Under the dish deck of a serving robot we need a round basin, 200 a year, that hides the mechanism and catches whatever is spilt. Heights count from its underside at the waist, radii from the robot's axis.

At the waist it rests on the body. Six 10 mm spigots pass through it on a 280 mm circle, the first at the front, each sealed by a rubber washer of 20 mm diameter pressed on the floor, and a cable collar of 89.4 mm diameter is sealed in on the axis. The body's neck is 164 mm in radius, and spilt liquid must be let out beyond it.

At the top, a bonded ring of 352 mm outside radius, from 47 to 57 mm up, carries the rim on a frame of 345 mm radius, which lies from 37 to 47 mm up, so the basin bears only its own weight and the liquid. Three load cells hang inside, down to 24.3 mm and out to 277 mm radius, and nothing may touch them. It is visible, and wiped with household cleaner.

A shallow dish over 700 mm across suits vacuum forming: one plug, no mould halves, and a smooth face for paint. The material is ABS, 3.2 mm thick, with 3 degrees of draft at the rim.

The rim has 356 mm outside radius and ends level with the top of the bonded ring, leaving less than 1 mm for adhesive. From there the floor falls inward at 11 degrees to a flat middle. That slope is set by the load cells: at 277 mm radius the inner face is 21.6 mm up, so 2.7 mm remains under them. The 20 mm radius between wall and floor clears the frame's lower edge by 0.7 mm.

Liquid collects on the flat, which ends at 173 mm radius. An 8 mm drain hole lies there at 174 mm, outside the neck, where a plug can be reached from below. A 90 mm hole takes the collar, and six 11 mm holes pass the spigots with 0.5 mm all round.

The part in CadQuery (millimetres):

```python
"""Bowl. z counts from the ground: the underside at the waist, the brief's datum, is at z = 473. The front looks along -y."""

import math
import cadquery as cq

RIM_R, RIM_Z = 356, 530  # the bowl's rim
WAIST_Z = 473
DRAFT = 3  # of the wall at the rim, in degrees
BOWL_T, BOWL_SLOPE = 3.2, 11
RIM_WALL = 8  # the straight wall below the rim
WALL_BEND_R, WAIST_BEND_R = 20, 100  # at the outer face
WAIST_PCD = 280
WAIST_HOLE = 90
SPIGOT_HOLE = 11
DRAIN_R, DRAIN_AZ, DRAIN_D = 174, 150, 8  # at the bowl's lowest place, outside the body's neck


def sin(degrees):
    return math.sin(math.radians(degrees))


def cos(degrees):
    return math.cos(math.radians(degrees))


def polar(r, azimuth):
    return r * sin(azimuth), -r * cos(azimuth)


def on_arc(centre, r, heading):
    """The point (r, z) of a bend where the wall has this heading."""
    return centre[0] + r * sin(heading), centre[1] + r * cos(heading)


# headings of the rim's wall, the sloping floor and the flat waist
WALL, FLOOR, FLAT = 90 + DRAFT, 180 - BOWL_SLOPE, 180

# centres of the two bends, shared by the outer and the inner face
wall_bend = on_arc(
    (RIM_R + RIM_WALL * cos(WALL), RIM_Z - RIM_WALL * sin(WALL)), -WALL_BEND_R, WALL
)
waist_bend_z = WAIST_Z + WAIST_BEND_R
waist_bend = (
    wall_bend[0]
    + (WALL_BEND_R - WAIST_BEND_R - (waist_bend_z - wall_bend[1]) * cos(FLOOR)) / sin(FLOOR),
    waist_bend_z,
)

wall_in, waist_in = WALL_BEND_R - BOWL_T, WAIST_BEND_R - BOWL_T
wall_mid, waist_mid = (WALL + FLOOR) / 2, (FLOOR + FLAT) / 2

DRAIN = polar(DRAIN_R, DRAIN_AZ)
WAIST_HOLES = [polar(WAIST_PCD / 2, 60 * k) for k in range(6)]

bowl = (
    cq.Workplane("XZ")
    # outer face, from the rim to the axis
    .moveTo(RIM_R, RIM_Z)
    .lineTo(*on_arc(wall_bend, WALL_BEND_R, WALL))
    .threePointArc(
        on_arc(wall_bend, WALL_BEND_R, wall_mid), on_arc(wall_bend, WALL_BEND_R, FLOOR)
    )
    .lineTo(*on_arc(waist_bend, WAIST_BEND_R, FLOOR))
    .threePointArc(
        on_arc(waist_bend, WAIST_BEND_R, waist_mid), (waist_bend[0], WAIST_Z)
    )
    .lineTo(0, WAIST_Z)
    # inner face, back up to the rim
    .lineTo(0, WAIST_Z + BOWL_T)
    .lineTo(waist_bend[0], WAIST_Z + BOWL_T)
    .threePointArc(
        on_arc(waist_bend, waist_in, waist_mid), on_arc(waist_bend, waist_in, FLOOR)
    )
    .lineTo(*on_arc(wall_bend, wall_in, FLOOR))
    .threePointArc(
        on_arc(wall_bend, wall_in, wall_mid), on_arc(wall_bend, wall_in, WALL)
    )
    .lineTo(RIM_R - BOWL_T / sin(WALL), RIM_Z)
    .close()
    .revolve(360, (0, 0, 0), (0, 1, 0))
)

result = (
    bowl.copyWorkplane(cq.Workplane("XY", origin=(0, 0, WAIST_Z)))
    .circle(WAIST_HOLE / 2)
    .cutBlind(10)
    .pushPoints(WAIST_HOLES)
    .circle(SPIGOT_HOLE / 2)
    .cutBlind(10)
    .pushPoints([DRAIN])
    .circle(DRAIN_D / 2)
    .cutBlind(10)
)
```
